Each of six arms of a heavy-lift drone plugs into the centre frame through this part, and must come out again for service. Datum: frame centre, x out along the arm, z up.
- Arm: carbon fibre tube 50 mm h8 outside, 45 mm inside, on the x axis, inner end at x = 283. It has a 5.2 mm cross hole at x = 343 and must not turn. Leads run through it.
- Two frame plates: inner faces at z = ±38, 5.5 mm holes at x = 286 and 343, y = ±16 and ±32. The upper one has a key hole at (343, 0).
- Two sheet walls, 326 mm from the centre, facing 30° either side of x. Each has 3.4 mm holes 128 mm from its middle, at z = -29, 0 and 29.
- Room: x = 270 to 430.
- Load: 535 N upward at x = 1,300.
- Outdoors, wet. 360 a year.

The lift bends the tube, so the block holds it at two places far apart: a 12 mm bulkhead at the inner end, and a 14 mm flange with a sleeve out to x = 412. The bulkhead then takes 535 × 888 / 124.5 = 3.8 kN. Between the two only 4 mm webs remain, because the middle of the tube needs no support.

Sixteen M5 threads, eight to a plate, pass the moment on at about 0.8 kN each. Wings on the flange lean 30° to meet the walls and take their M3 screws.

The sleeve is 4 mm thick and slit underneath. Three M4 screws in a lug pinch it on the tube, so the arm comes out undamaged. An M5 set screw through the flange enters the tube's hole and stops it turning.

It is milled from 6061-T6 block, and then anodised all over, the bore too: bare aluminium corrodes against wet carbon fibre, and would seize the arm in its socket. The slit is shaped for a 63 mm saw.

The model, in CadQuery:

```python
"""Root block."""

import math
import cadquery as cq

GAP = 76  # between the plates
SIDE, CORNER = 326, 350  # centre to the walls, and to the arm roots
WALL_SCREW_X, WALL_SCREW_Z = 128, (-29, 0, 29)
ROOT_IN, ROOT_FLANGE, ROOT_BULKHEAD, ROOT_WING = 280, 14, 12, 14
ROOT_W, ROOT_WEB_IN, ROOT_WEB = 74, 27, 4
ROOT_SLEEVE = 62
ROOT_SCREWS = [(x, y) for x in (ROOT_IN + ROOT_BULKHEAD / 2, CORNER - ROOT_FLANGE / 2) for y in (-32, -16, 16, 32)]
ROOT_LOCK = CORNER - ROOT_FLANGE / 2
TUBE_BORE = 45
SOCKET_D = 50.05
SHOULDER = 3
LEAD_IN = 0.5
SLEEVE_D = 58
LUG_W, LUG_L, LUG_DROP, LUG_LAND, BLEND = 16, 32, 42, 30, 6.5
PINCH_AT, PINCH_DROP = (6, 16, 26), 37  # from the sleeve's mouth, and below the axis
SLIT, SLIT_SAW, SLIT_RUN, SLIT_DROP = 2, 63, 28, 53
FOLD_D = 56
PITCH = {3: 0.5, 4: 0.7, 5: 0.8, 6: 1, 16: 1, 24: 1.5}
CLEAR = {3: 3.4, 4: 4.5, 5: 5.5, 6: 6.6}
THREAD_L, SMALL_THREAD_L = 12, 5.5  # depth of blind M5 and M3 threads


def sin(degrees):
    return math.sin(math.radians(degrees))


def cos(degrees):
    return math.cos(math.radians(degrees))


def tan(degrees):
    return math.tan(math.radians(degrees))


def bore(body, plane, points, d, depth):
    """Holes down the z axis of the plane, at each point."""
    return body.copyWorkplane(cq.Workplane(plane)).pushPoints(points).hole(d, depth)


def tap(body, plane, points, d, depth):
    """Blind tapped holes: the thread at its major diameter, and the core hole beyond it."""
    body = bore(body, plane, points, d, depth)
    return bore(body, plane, points, d - PITCH[d], depth + 2 * PITCH[d])


TUBE_START = ROOT_IN + SHOULDER

half = (SIDE - CORNER * cos(30)) / sin(30)
tip = (CORNER - ROOT_WING * sin(30), half + ROOT_WING * cos(30))
back, neck = CORNER - ROOT_FLANGE, ROOT_IN + ROOT_BULKHEAD
mouth = CORNER + ROOT_SLEEVE
side = [
    (CORNER, half),
    tip,
    (back, tip[1] - (tip[0] - back) * tan(30)),
    (back, ROOT_WEB_IN + ROOT_WEB),
    (neck, ROOT_WEB_IN + ROOT_WEB),
    (neck, ROOT_W / 2),
    (ROOT_IN, ROOT_W / 2),
]

root = (
    cq.Workplane("XY")
    .polyline(side + [(x, -y) for x, y in side[::-1]])
    .close()
    .extrude(GAP / 2, both=True)
    .edges("|Z")
    .filter(lambda e: abs(abs(e.Center().y) - ROOT_WEB_IN - ROOT_WEB) < 0.01)
    .fillet(5.5)
)
pocket = (
    cq.Workplane("XY")
    .center((back + neck) / 2, 0)
    .rect(back - neck, 2 * ROOT_WEB_IN)
    .extrude(GAP / 2, both=True)
    .edges("|Z")
    .fillet(6.5)
)
root = root.cut(pocket)

# The sleeve, still solid, with a lug under all of it
lug = (
    cq.Workplane("YZ", origin=(CORNER, 0, 0))
    .center(0, -LUG_DROP / 2)
    .rect(LUG_W, LUG_DROP)
    .extrude(ROOT_SLEEVE)
)
sleeve = (
    cq.Workplane("YZ", origin=(CORNER, 0, 0))
    .circle(SLEEVE_D / 2)
    .extrude(ROOT_SLEEVE)
    .union(lug)
    .edges("|X")
    .filter(lambda e: abs(abs(e.Center().y) - LUG_W / 2) < 0.01 and e.Center().z > 1 - LUG_DROP)
    .fillet(BLEND)
)

# Shorten the lug and slit both
land = cq.Workplane("XY", origin=(CORNER, 0, -2 * LUG_LAND)).box(
    ROOT_SLEEVE - LUG_L, FOLD_D, LUG_LAND, centered=(False, True, False)
)
slit = (
    cq.Workplane("XZ")
    .center(mouth, -SLIT_DROP)
    .slot2D(2 * SLIT_RUN + SLIT_SAW, SLIT_SAW)
    .extrude(SLIT / 2, both=True)
)
root = root.union(sleeve.cut(land)).cut(slit)

pinch = cq.Plane((mouth, LUG_W / 2, -PINCH_DROP), (-1, 0, 0), (0, 1, 0))
pinch_screws = [(at, 0) for at in PINCH_AT]
root = bore(root, pinch, pinch_screws, CLEAR[4], LUG_W / 2)
root = bore(root, pinch, pinch_screws, 4, LUG_W)

# The bore for an arm tube, with a lead-in and a shoulder to stop on
socket = (
    cq.Workplane("XY")
    .polyline([
        (ROOT_IN, 0),
        (ROOT_IN, TUBE_BORE / 2),
        (TUBE_START, TUBE_BORE / 2),
        (TUBE_START, SOCKET_D / 2),
        (mouth - LEAD_IN, SOCKET_D / 2),
        (mouth, SOCKET_D / 2 + LEAD_IN),
        (mouth, 0),
    ])
    .close()
    .revolve(360, (0, 0, 0), (1, 0, 0))
)
root = root.cut(socket)

top = cq.Plane((0, 0, GAP / 2), (1, 0, 0), (0, 0, 1))
bottom = cq.Plane((0, 0, -GAP / 2), (1, 0, 0), (0, 0, -1))
for plane in (top, bottom):
    root = tap(root, plane, ROOT_SCREWS, 5, THREAD_L)
root = bore(root, top, [(ROOT_LOCK, 0)], 5, GAP / 2)

for s in (-1, 1):
    wall = cq.Plane(
        (SIDE * cos(30), s * SIDE * sin(30), 0),
        (sin(30), -s * cos(30), 0),
        (cos(30), s * sin(30), 0),
    )
    root = tap(root, wall, [(WALL_SCREW_X, z) for z in WALL_SCREW_Z], 3, SMALL_THREAD_L)

result = root
```
